A toothed belt raises and lowers the door of a small robot's cargo bay. The belt is clamped to a steel tab on the door's carrier, and this piece goes between the two.

- The belt is T5, 10 mm wide. Its smooth back runs 4 mm from the tab's flat face.
- The tab has two M3 threads, 18 mm apart, one on each side of the belt.
- A toothed jaw presses from the other side and grips four teeth, 20 mm of belt.
- The belt pulls with 50 N and must stay straight through the clamp.
- Dry, indoors. 1,500 a year.

The belt has to run straight past the tab, so the 4 mm gap is filled by a flat piece exactly that thick. Plate of 4 mm aluminium gives the thickness as bought. It only needs laser cutting, drilling and a tumble to take off edges that could nick the belt.

Along the belt it is 24 mm, which backs the 20 mm of gripped belt with 2 mm over at each end. Across it is 26 mm, which leaves 4 mm from each screw's centre to the edge. The two 3.4 mm holes are 18 mm apart and clear the belt's edges by 2.3 mm. Corners are rounded by 2 mm. The pad is the same both ways round, so it can't be fitted wrongly.

The model, in FreeCAD:

```python
"""Belt pad."""

import FreeCAD as App
import Part
from FreeCAD import Vector

CLAMP = (24, 26, 6)
CLAMP_ROUND = 2
CLAMP_SCREW_Y = 9
CLAMP_PAD_T = 4
SIDES = (1, -1)
CLEAR = {3: 3.4, 4: 4.5, 5: 5.5, 6: 6.6}  # clearance holes

width, length = CLAMP[:2]
pad = Part.makeBox(width, length, CLAMP_PAD_T, Vector(-width / 2, -length / 2, 0))
corners = [e for e in pad.Edges if abs(e.BoundBox.ZLength - CLAMP_PAD_T) < 0.01]
pad = pad.makeFillet(CLAMP_ROUND, corners)

holes = [
    Part.makeCylinder(CLEAR[3] / 2, CLAMP_PAD_T + 2, Vector(0, s * CLAMP_SCREW_Y, -1))
    for s in SIDES
]
pad = pad.cut(holes)

result = pad
Part.show(result)
```
